This is the axle of a running robot's knee. It is fixed in the shin and turns in the thigh's two cheeks. Distances are from the middle of the joint, along the axis.

- Shin: a 20.96 mm bore between faces at ±17.3 mm. At one end it opens into a recess 27 mm across and 2 mm deep. The slot for the knee's rod cuts right through the bore, from 9 mm on the recess's side of the middle to 5 mm on the other.
- Thigh: at 19 to 31 mm on each side, a full-complement needle bearing 20 × 26 × 12 without an inner ring.
- Thrust washers with a 20.2 mm bore, 1.5 mm thick, lie on the shin's faces and must sit flat. They leave the shin 0.2 mm of play toward either side.
- Caps close the ends at ±32.2 mm.
- The rod that works the knee pulls with 15.7 kN, 2 mm off the middle, so one bearing takes 15.7 × 27 / 50 = 8.5 kN.
- Swing of 140 degrees, several thousand strides an hour.
- The axle must be pressed in from one side without harm to the running surfaces.
- 100 a year.

The needles have no inner ring, so the axle itself is their track. That calls for 100Cr6, turned, hardened and then ground on both tracks and on the seat between them.

The tracks are 20 mm and the seat is 21 mm. One track can then pass through the 20.96 mm bore without touching it, and the seat still grips with 0.04 mm of interference. A 25 mm collar, 1.8 mm thick, stops the pin in the shin's recess. It ends 0.2 mm below the face, so the thrust washer lies on the shin and not on the collar.

A 12 mm hole runs right through. It takes 56 g out of each knee and only 13% of the bending strength. At the seat's end the bearing load acts 7.9 mm out: 8,500 × 7.9 / 684 mm³ = 98 MPa. The bending is greatest farther in, because the rod's slot leaves the shin a wall of only 6.3 mm beside the recess. From the middle of that wall the load acts 12.9 mm out, on the 21 mm seat: 8,500 × 12.9 / 812 mm³ = 135 MPa, still low for this steel.

The length is 63.4 mm, which leaves 0.5 mm to each cap. The shin's play takes 0.2 mm of it, so 0.3 mm stays free. An axle of 64 mm would leave only 0.2 mm, just as much as the play, and its end could rub on a cap. The tracks run to 31.2 mm, where the end's chamfer begins, so they cover the bearings even at full play.

The model, in build123d:

```python
"""Knee pin."""

import math
from build123d import *

LEAD_IN = 0.5


def closed(plane, corners):
    """A face through corners, each given as one point, two points of a chamfer or three of an arc."""
    edges = []
    for here, onward in zip(corners, corners[1:] + corners[:1]):
        if len(here) > 1:
            edges.append(Edge.make_three_point_arc(*here) if len(here) == 3 else Edge.make_line(*here))
        if (onward[0] - here[-1]).length > 1e-6:
            edges.append(Edge.make_line(here[-1], onward[0]))
    face = Face(Wire(edges))
    return plane * (face if face.normal_at().Z > 0 else -face)


def outline(plane, points, chamfers=False):
    """A polygon of (u, v) or (u, v, size); size is the corner's radius, or its chamfer."""
    corners = []
    for before, point, after in zip(points[-1:] + points[:-1], points, points[1:] + points[:1]):
        at, size = Vector(*point[:2]), point[2] if len(point) > 2 else 0
        back, on = ((Vector(*p[:2]) - at).normalized() for p in (before, after))
        half = math.radians(back.get_angle(on)) / 2
        if not size:
            corners.append([at])
        elif chamfers:
            corners.append([at + back * size, at + on * size])
        else:
            crown = at + (back + on).normalized() * (size / math.sin(half) - size)
            corners.append([at + back * (size / math.tan(half)), crown, at + on * (size / math.tan(half))])
    return closed(plane, corners)


def half_section(points, plane=Plane.XZ):
    """Half the section of a turned shape, from (diameter, z) or (diameter, z, chamfer)."""
    return outline(plane, [(p[0] / 2, *p[1:]) for p in points], chamfers=True)


CHANNEL_X = 31
KNEE_BEARING = (20, 26, 12)  # full-complement drawn cup DL 20 12: 26 kN static, against 8.5 kN of the rod's greatest pull
KNEE_BOSS_X = CHANNEL_X - KNEE_BEARING[2]
THRUST_WASHER, KNEE_PLAY = (20.2, 36, 1.5), 0.2
THRUST_X = KNEE_BOSS_X - KNEE_PLAY - THRUST_WASHER[2]  # seats of the knee's washers
KNEE_PIN_D, KNEE_PIN_SEAT, KNEE_COLLAR = KNEE_BEARING[0], KNEE_BEARING[0] + 1, (25, 2)  # the needles' tracks pass the shin's bore freely
KNEE_PIN_HOLLOW = 12
KNEE_PIN_END = CHANNEL_X + 0.7  # 0.5 short of the cap, so that it stays clear at full play
KNEE_PIN_SECTION = [(KNEE_PIN_HOLLOW, KNEE_PIN_END, LEAD_IN), (KNEE_PIN_D, KNEE_PIN_END, LEAD_IN), (KNEE_PIN_D, THRUST_X - 0.2), (KNEE_PIN_SEAT, THRUST_X - 0.2, 0.3),
                    (KNEE_PIN_SEAT, KNEE_COLLAR[1] - THRUST_X), (KNEE_COLLAR[0], KNEE_COLLAR[1] - THRUST_X), (KNEE_COLLAR[0], 0.2 - THRUST_X, 0.3),
                    (KNEE_PIN_D, 0.2 - THRUST_X), (KNEE_PIN_D, -KNEE_PIN_END, LEAD_IN), (KNEE_PIN_HOLLOW, -KNEE_PIN_END, LEAD_IN)]
section = KNEE_PIN_SECTION

with BuildPart() as part:
    revolve(half_section(section), Axis.Z)

result = part.part
```
